The robot's upper body stands on a short waist column. I need the piece that joins the column to the chest's two upright plates.

Take the column's axis and its top face as datum, x sideways, y backward. The column is 80 mm across with a 40 mm bore. On top it has a spigot 46 mm across and 3 mm high, and a 4 mm dowel at x 10, y -32. Four M5 screws at x ±20, y ±25 come down from above and run on through the column into the pelvis.

The chest plates' inner faces stand at y ±38. Each has three 5.5 mm holes for M5 screws at x -34, 0 and 34, 5 mm above the column's top.

Leads pass up through the middle; the largest plug is 17 × 6 mm. Both shoulders at their peak tip the chest with 160 N m. One per robot, 100 a year.

The tipping moment reaches the chest plates as a pair of up and down forces: 160 N m / 76 mm = 2.1 kN a side, or 0.7 kN for each M5 screw. Clamped screws carry that by friction, if their threads are good. They go 12 mm deep into the edges of a 7075 plate.

The plate is 10 mm thick, so an M5 thread in the middle of its edge keeps 2.5 mm of metal above and below. It measures 88 × 76 mm and fills the gap between the chest plates. As the column is 80 mm across, it supports the floor right to the middle of those edges. The outer screws overhang it by only 11 mm, so the floor hardly bends.

A recess 46 mm across and 3.5 mm deep takes the spigot, and a reamed hole the dowel, so the chest goes on in one position only. The 36 mm bore passes the plugs. With recess, edge threads and reamed hole on different sides, the piece is milled.

CAD program (FreeCAD, mm):

```python
"""Chest floor. z counts from the ground: the column's top face, the brief's datum, lies at z = 1090."""

import FreeCAD as App
import Part
from FreeCAD import Vector

PITCH = {2.5: 0.45, 3: 0.5, 4: 0.7, 5: 0.8, 6: 1, 8: 1.25, 12: 0.75, 16: 1}
CLEAR = {2.5: 2.9, 3: 3.4, 4: 4.5, 5: 5.5, 6: 6.6}
LEAD = 0.5
DOWEL = (4, 10)  # between the frames' pieces
WAIST = dict(top=1090, spigot=(46, 3), dowel=(10, -32), bolts=[(x, y) for x in (-20, 20) for y in (-25, 25)])
CHEST = dict(inner=38, floor=1100, floor_bolts=(-34, 0, 34))
Y = Vector(0, 1, 0)
Z = Vector(0, 0, 1)


def rod(d, at, way, length):
    return Part.makeCylinder(d / 2, length, at, way)


def seat(d, at, way, depth):
    """A bored hole with a lead-in."""
    lead_in = Part.makeCone(d / 2 + LEAD, d / 2, LEAD, at, way)
    return lead_in.fuse(rod(d, at + way * LEAD, way, depth - LEAD))


def blind_tap(d, at, way, depth):
    # the tap drill goes three pitches further
    core = rod(d - PITCH[d], at + way * depth, way, 3 * PITCH[d])
    return rod(d, at, way, depth).fuse(core)


FLOOR_Z = (WAIST["top"] + CHEST["floor"]) / 2


def make_chest_floor():
    inner, top = CHEST["inner"], WAIST["top"]
    t = CHEST["floor"] - top
    plate = Part.makeBox(88, 2 * inner, t, Vector(-44, -inner, top))
    plate = plate.makeFillet(3, [e for e in plate.Edges if abs(e.Length - t) < 1e-6])
    plate = plate.cut(rod(36, Vector(0, 0, top), Z, t))
    plate = plate.cut(seat(WAIST["spigot"][0], Vector(0, 0, top), Z, WAIST["spigot"][1] + .5))

    holes = [rod(CLEAR[5], Vector(x, y, top), Z, t) for x, y in WAIST["bolts"]]
    holes.append(rod(DOWEL[0] + .02, Vector(*WAIST["dowel"], top), Z, t))
    holes += [blind_tap(5, Vector(x, s * inner, FLOOR_Z), Y * -s, 12) for s in (-1, 1) for x in CHEST["floor_bolts"]]
    return plate.cut(holes).removeSplitter()


result = make_chest_floor()
Part.show(result)
```
